At a robot's shoulder, this part closes the cheek from outside, holds the reducer's fixed side and carries the motor. Measured outward from the cheek's face, the cheek has a 360 mm bore and fourteen M12 threads on a 385 mm circle, in two groups of seven, 25 degrees apart. The reducer's 280 mm carrier ends at -33 mm, with thirty M12 threads on a 248 mm circle. Three 94 mm pockets in its face, centred on a 132 mm circle at 0, 120 and 240 degrees, open to the grease. The motor's flange lies at +19 mm, with a 114.3 mm pilot and four M12 screws on a 200 mm circle; a 60 mm input shaft passes through. Drive torque peaks at 13.5 kN m. Grease fills the reducer and must stay out of the motor, and fitters must be able to fill and drain it from outside. Yearly need: 1,200.

Torque goes from the carrier to the cheek, so one stiff piece joins both: a ductile iron sand casting, turned on both sides so that its three pilots run true.

The rim is 430 mm across and 25 mm thick, with an 8 mm spigot in the cheek's bore. A 296 mm hub reaches in to the carrier and takes it in a recess 6 mm deep. Between carrier and motor this leaves 52 mm of iron, enough depth for the motor's threads.

At 13.5 kN m each carrier screw takes 13,500 / (30 x 0.124) = 3.6 kN in shear, and each rim screw 5.0 kN. The rim screws' heads are sunk 12 mm, flush with the face.

An 80 mm seat holds a lip seal on the input shaft, and a recess round the motor's pilot takes an O-ring. Flange sealant between carrier and disc keeps grease out of the thirty screw holes. Two M10x1 ports let grease in and out; two more, outside the reducer's seal, show leaks.

CAD program (CadQuery, mm):

```python
"""Cheek disc."""

import math
import cadquery as cq

SLIP, WIDE_SLIP = 0.04, 0.15  # play of a pilot, and of a large one in a milled seat
REDUCER_EASE = WIDE_SLIP - SLIP
PITCH = {6: 1, 10: 1, 12: 1.75}
CLEAR = {12: 13.5}
HEAD = {12: 18}


def spaced(count, first=0.0):
    return [first + 360 * k / count for k in range(count)]


def polar(r, angle):
    return r * math.cos(math.radians(angle)), r * math.sin(math.radians(angle))


def ring(r, angles):
    return [polar(r, a) for a in angles]


def tapped(z, points, size, thread, depth=0):
    """What drills and taps take out, down from z."""
    pitch = PITCH[size]
    r = round(size - pitch + 0.01, 1) / 2
    depth = depth or thread + 3 * pitch
    tool = (
        cq.Workplane("XZ")
        .polyline([(0, 0), (size / 2, 0), (size / 2, -thread), (r, -thread), (r, -depth), (0, -depth - 0.6 * r)])
        .close()
        .revolve(360, (0, 0, 0), (0, 1, 0))
        .val()
    )
    return cq.Workplane("XY", origin=(0, 0, z)).pushPoints(points).eachpoint(lambda place: tool.moved(place))


def stepped(steps, inside=False, lead=0.5):
    """Corners (r, z) of a row of diameters (d, z0, z1), with each edge that stands out broken."""
    corners, out = [], -1 if inside else 1
    for k, (d, z0, z1) in enumerate(steps):
        before, after = (not 0 <= j < len(steps) or (d - steps[j][0]) * out > 2 * lead for j in (k - 1, k + 1))
        corners += [(d / 2 - out * lead, z0), (d / 2, z0 + lead)] if before else [(d / 2, z0)]
        corners += [(d / 2, z1 - lead), (d / 2 - out * lead, z1)] if after else [(d / 2, z1)]
    return corners


MOTOR_PILOT, MOTOR_CIRCLE, MOTOR_SCREW = 114.3, 200, 12
REDUCER_CARRIER = 280
MAIN_CARRIER_BOLTS = (124, spaced(30, 6))
CHEEK_BOLTS = (192.5, [a + 25 * k for a in (15, 195) for k in range(7)])
ORING_WIDE, ORING_DEEP = 7.6, 2.4  # recess round a pilot for a 3 mm cord

CHEEK_D = 430
CHEEK_BORE = 360
DISC_T, DISC_MOTOR, DISC_CARRIER = 25, 19, -33
DISC_CHECKS = ring(160, (78, 258))  # leak checks, which open outside the reducer's seal
DISC_GREASE = ring(101, (105, 255))  # grease in and out, through the pockets of two crankshaft wheels

outer = [
    (147, DISC_CARRIER - 6),
    (148, DISC_CARRIER - 5),
    (148, -8),
    *stepped([(CHEEK_BORE - WIDE_SLIP, -8, 0), (CHEEK_D, 0, DISC_T)], lead=1)[:-2],
    (CHEEK_D / 2, DISC_T - 5),
    (CHEEK_D / 2 - 1.5, DISC_T - 1.5),
    (CHEEK_D / 2 - 5, DISC_T),
]
inner = stepped(
    [
        (REDUCER_CARRIER + REDUCER_EASE, DISC_CARRIER - 6, DISC_CARRIER),
        (66, DISC_CARRIER, 1),
        (80, 1, DISC_MOTOR - 8),
        (MOTOR_PILOT, DISC_MOTOR - 8, DISC_MOTOR - ORING_DEEP),
        (MOTOR_PILOT + ORING_WIDE, DISC_MOTOR - ORING_DEEP, DISC_MOTOR),
        (280, DISC_MOTOR, DISC_T),
    ],
    inside=True,
)
body = cq.Workplane("XZ").polyline(outer + inner[::-1]).close().revolve(360, (0, 0, 0), (0, 1, 0))

# Rim and carrier bolts
body = (
    body.copyWorkplane(cq.Workplane("XY", origin=(0, 0, DISC_T)))
    .pushPoints(ring(*CHEEK_BOLTS))
    .cboreHole(CLEAR[12], HEAD[12] + 2, 12)
)
body = (
    body.copyWorkplane(cq.Workplane("XY", origin=(0, 0, DISC_MOTOR)))
    .pushPoints(ring(*MAIN_CARRIER_BOLTS))
    .hole(CLEAR[12], 54)
)

# Ports and threaded holes
result = (
    body.cut(tapped(DISC_T, DISC_CHECKS, 10, 11, 36))
    .cut(tapped(DISC_MOTOR, DISC_GREASE, 10, 11, 54))
    .cut(tapped(DISC_MOTOR, ring(MOTOR_CIRCLE / 2, spaced(4, 45)), MOTOR_SCREW, 26))
    .cut(tapped(DISC_T, ring(198, (172, 180, 188, -8, 0, 8)), 6, 10))
)
```
